Behind a motor's rear shield runs a fan that needs a guard, which also has to turn its air forward along the frame's fins.

Positions are from the motor axis and the frame's rear face, plus rearward; angles run anticlockwise from the right, seen from the rear.
1. Fan: 156 mm diameter, from +27 to +63 mm. The shaft ends at +59 mm.
2. Fins: tips at radius 101.5 mm, ending at -16 mm.
3. Fixing: three ears with outer faces at radius 100.8 mm and radial M5 threads at 96°, 213° and 327°, at +5.5 mm.
4. Ribs beside the ears reach radius 99.5 mm, and 94.5 mm straight down.
5. The motor stands on a flat bed 99.8 mm below the axis; the guard mustn't touch it.
6. Air enters from the rear. A 12 mm finger mustn't.
7. Room: 115 mm to each side, and back to +120 mm.
8. Wet, dusty sites and knocks. 20,000 a year.

A guard that gets knocked should dent and not crack, so I draw it from 1 mm DC01 steel, in one stroke, and paint it. The volume pays for the press tools.

The outside radius is 102 mm, which leaves 0.2 mm over the ears. A full circle would reach below the bed, so the underside is flattened at 97 mm and clears the bed by 2.8 mm. The open edge lies at -13 mm, 3 mm behind the fins, and sends the air along them.

The cowl is 92 mm long. Its end wall stands 15 mm behind the blades, so the air can spread before it enters the fan. The wall narrows to the rear through radii of 35 and 14 mm, which let the sheet flow in the draw.

The grille is pierced after drawing, so its openings stay true: 121 squares of 8 mm at 10 mm pitch, about 7,600 mm² in all. The three screw holes are 6 mm, with 1 mm of play for M5.

The part in CadQuery (millimetres):

```python
"""Fan cowl.

z runs rearward along the motor's axis from the cowl's open edge, 13 mm forward of the frame's rear face; y is up.
FRAME_REAR, COWL_X and COWL_SCREW_X count from the shoulder at the shaft's drive end.
"""

from math import hypot
import cadquery as cq

FRAME_REAR = 268
EAR_T = 11
COWL_X, COWL_R, COWL_T, COWL_L = 255, 102, 1, 92
COWL_SKIRT, COWL_END_R, COWL_KNEE, COWL_NOSE = 56, 78, 35, 14
COWL_FLAT = 97  # the underside is flattened to clear the bed
COWL_SCREWS, COWL_SCREW_X, COWL_HOLE_D = (96, 213, 327), FRAME_REAR + EAR_T / 2, 6
GRILLE_HOLE, GRILLE_PITCH, GRILLE_R = 8, 10, 62
GRILLE = [(i * GRILLE_PITCH, j * GRILLE_PITCH) for i in range(-6, 7) for j in range(-6, 7) if hypot(i, j) * GRILLE_PITCH < GRILLE_R]


def outline(*points):
    """A polygon; a third number rounds that corner."""
    corners = [p[:2] for p in points]
    sketch = cq.Sketch().polygon(corners + corners[:1])
    for u, v, radius in (p for p in points if len(p) == 3):
        sketch = sketch.vertices(cq.selectors.NearestToPointSelector((u, v, 0))).fillet(radius).reset()
    return sketch


def turned(*points):
    """A body of revolution about z, from (radius, z) corners."""
    return cq.Workplane("XZ").placeSketch(outline(*points)).revolve(360, (0, 0), (0, 1))


def cowl_form(inset=0):
    """All that the cowl's outside encloses, or with an inset its inside."""
    slope = (COWL_R - COWL_END_R) / (COWL_L - COWL_SKIRT)
    shift = inset * hypot(1, slope)
    form = turned((0, 0), (COWL_R - inset, 0), (COWL_R - inset, COWL_SKIRT - (shift - inset) / slope, COWL_KNEE - inset),
                  (COWL_END_R - shift + inset * slope, COWL_L - inset, COWL_NOSE - inset), (0, COWL_L - inset))
    below = cq.Workplane("XZ", origin=(0, inset - COWL_FLAT, 0)).rect(3 * COWL_R, 3 * COWL_L).extrude(COWL_R)
    return form.cut(below)


cowl = cowl_form().cut(cowl_form(COWL_T))

screw_hole = cq.Workplane("YZ", origin=(COWL_R, 0, COWL_SCREW_X - COWL_X)).circle(COWL_HOLE_D / 2).extrude(3, both=True)
for a in COWL_SCREWS:
    cowl = cowl.cut(screw_hole.rotate((0, 0, 0), (0, 0, 1), a))

grille_hole = cq.Sketch().rect(GRILLE_HOLE, GRILLE_HOLE).vertices().fillet(1).reset()
grille = (
    cq.Workplane("XY", origin=(0, 0, COWL_L))
    .pushPoints(GRILLE)
    .placeSketch(grille_hole)
    .extrude(-COWL_T)
)
cowl = cowl.cut(grille)

result = cowl
```
